You have the floor on which a fraction collector's racks slide. It also keeps a 400 mL spill off mains electrics below.

Datum: middle of the floor's upper face, x right, y rear.
- Ten racks, 34 kg together, sweep 443.6 mm in x and 639 mm in y.
- A finger 4 mm thick stands 7 mm through the floor at x −185 and sweeps y −26 to 71. Its twin is turned half round the datum. Gutters stand on the base below both, and a drip rim 3 mm deep is welded on under each slot, so that water cannot creep along the underside.
- Pushers 68 x 3 mm enter through the left side at y −160 and the right at y 160, centred 11.5 mm up.
- Sensors with lenses 10 x 4 mm look in at y 10 (left) and −10 (right), 22 mm up.
- The base's flanges carry it 34.8 mm up, with M3 nuts at x ±236, y ±60. Two cross members prop the floor from below, at y ±118 to ±133 and x ±48 to ±175.
- M4 screws, the middle one into a post below, hold a guide strip, which seals their holes with O-rings, at x −120, 0 and 120.
- End walls are welded on at y ±321.

We need 40 a year.

Water and sliding racks call for a smooth floor without seams. I laser-cut and fold it from 1.2 mm stainless 304 as a channel. The bends run along the two long sides, so the only seams are at the welded ends.

Inside it is 445.6 mm wide, 1 mm clear of the racks on either side. The walls rise 36 mm and turn outward as flanges that lie on the base.

Each finger slot is 122 x 8 mm. That leaves 2 mm beside the finger and at least 12 mm beyond its travel, and whatever runs in drops to the gutter.

The pusher windows are 74 x 9 mm, 3 mm clear all round. Their lower edge is 7 mm above the floor, while 400 mL spread over the tray stands only 1.4 mm deep. The sensor windows are 16 x 8 mm.

The two outer holes for the guide strip take pressed-in nuts; the middle one is a plain clearance hole.

The part in FreeCAD (millimetres):

```python
"""Tray. A channel, whose ends the welded end walls close."""

import math

import FreeCAD as App
import Part
from FreeCAD import Vector

TUBE_PITCH, TUBES = 64, 5
SOLE_W, PLACES = 73.6, 6
PASSING = 2  # between a crossing rack and the lane that has been pushed home
LANE = TUBE_PITCH * TUBES / 2  # middle of each lane
COLUMN = (SOLE_W * (PLACES - 1) + PASSING) / 2  # where racks cross from lane to lane
HALF = 245
DECK = 156
RIM = 192
SKIN = 1.2
TRAY_X, TRAY_Y = COLUMN + SOLE_W / 2 + 1, 2 * LANE + 1
TRAY_SCREWS = [(x, y) for x in (-236, 236) for y in (-60, 60)]
DIVIDER_SCREWS = (-120, 0, 120)
SLOT_W = 8
SLOT_Y = (-38, 84)
PUSHER_T = 3
PUSHER_W = 68
PUSHER_Z = 167.5
PUSHER_ROOM = 3  # between a pusher and all the sheet round it
EYE_Y = 10
EYE_Z = 178
EYE_WINDOW = (16, 8)
CLEAR = {2: 2.4, 3: 3.4, 4: 4.5, 5: 5.5, 6: 6.6, 8: 9}
CLINCH = {3: (4.2, 6.3, 1.5), 4: (5.4, 7.9, 2), 5: (6.4, 8.7, 2), 6: (8.7, 11, 4)}  # shank, body, height
SIDES = (-1, 1)


def bore(point, d, depth):
    """A round hole, down from the point."""
    return Part.makeCylinder(d / 2, depth, point, Vector(0, 0, -1))


def outline(corners):
    """A face within square corners, each a point and its radius."""
    edges, ends = [], []
    for k, (p, r) in enumerate(corners):
        a = (corners[k - 1][0] - p).normalize()
        b = (corners[(k + 1) % len(corners)][0] - p).normalize()
        ends.append((p + a * r, p + b * r))
    for k, (p, r) in enumerate(corners):
        start, end = ends[k]
        edges.append(Part.LineSegment(ends[k - 1][1], start).toShape())
        if r:
            middle = p + (start + end - p * 2) * (1 - math.sqrt(0.5))
            edges.append(Part.Arc(start, middle, end).toShape())
    return Part.Face(Part.Wire(edges))


def window(x, y, z, w, h, depth, r=1.5):
    """A rectangular opening with round corners, w along y, through a side wall."""
    corners = [(-w / 2, -h / 2), (w / 2, -h / 2), (w / 2, h / 2), (-w / 2, h / 2)]
    face = outline([(Vector(x, y + v, z + u), r) for v, u in corners])
    return face.extrude(Vector(math.copysign(depth, x), 0, 0))


def slot(x, y, length, w, depth):
    """A slot with round ends, along y, down from z = 0."""
    r, s = w / 2, (length - w) / 2
    a, b = Vector(x + r, y - s, 0), Vector(x + r, y + s, 0)
    c, d = Vector(x - r, y + s, 0), Vector(x - r, y - s, 0)
    wire = Part.Wire([
        Part.LineSegment(a, b).toShape(),
        Part.Arc(b, Vector(x, y + s + r, 0), c).toShape(),
        Part.LineSegment(c, d).toShape(),
        Part.Arc(d, Vector(x, y - s - r, 0), a).toShape(),
    ])
    return Part.Face(wire).extrude(Vector(0, 0, -depth))


x, y, rim = TRAY_X, TRAY_Y, RIM - DECK
inside, outside = SKIN, 2 * SKIN  # bend radii
section = outline([(Vector(px, -y, pz), r) for px, pz, r in (
    (HALF, rim, 0),
    (x, rim, outside),
    (x, 0, inside),
    (-x, 0, inside),
    (-x, rim, outside),
    (-HALF, rim, 0),
    (-HALF, rim - SKIN, 0),
    (-x - SKIN, rim - SKIN, inside),
    (-x - SKIN, -SKIN, outside),
    (x + SKIN, -SKIN, outside),
    (x + SKIN, rim - SKIN, inside),
    (HALF, rim - SKIN, 0),
)])
tray = section.extrude(Vector(0, 2 * y, 0))

flanges, openings = [], []
for side in SIDES:
    flange_w = HALF - x - 2 * SKIN
    corner = Vector(x + 2 * SKIN if side > 0 else -HALF, -y - 2 * SKIN, rim - SKIN)
    flanges.append(Part.makeBox(flange_w, 2 * y + 4 * SKIN, SKIN, corner))
    openings.append(slot(side * COLUMN, -side * sum(SLOT_Y) / 2, SLOT_Y[1] - SLOT_Y[0], SLOT_W, SKIN))
    openings.append(window(side * x, side * LANE, PUSHER_Z - DECK, PUSHER_W + 2 * PUSHER_ROOM, PUSHER_T + 2 * PUSHER_ROOM, SKIN))
    openings.append(window(side * x, -side * EYE_Y, EYE_Z - DECK, *EYE_WINDOW, SKIN))  # for a rack sensor's beam
openings.append(bore(Vector(0, 0, 0), CLEAR[4], SKIN))
openings += [bore(Vector(sx, 0, 0), CLINCH[4][0], SKIN) for sx in DIVIDER_SCREWS[::2]]
openings += [bore(Vector(sx, sy, rim), CLEAR[3], SKIN) for sx, sy in TRAY_SCREWS]

tray = tray.fuse(flanges).removeSplitter()
result = tray.cut(openings).removeSplitter()
Part.show(result)
```
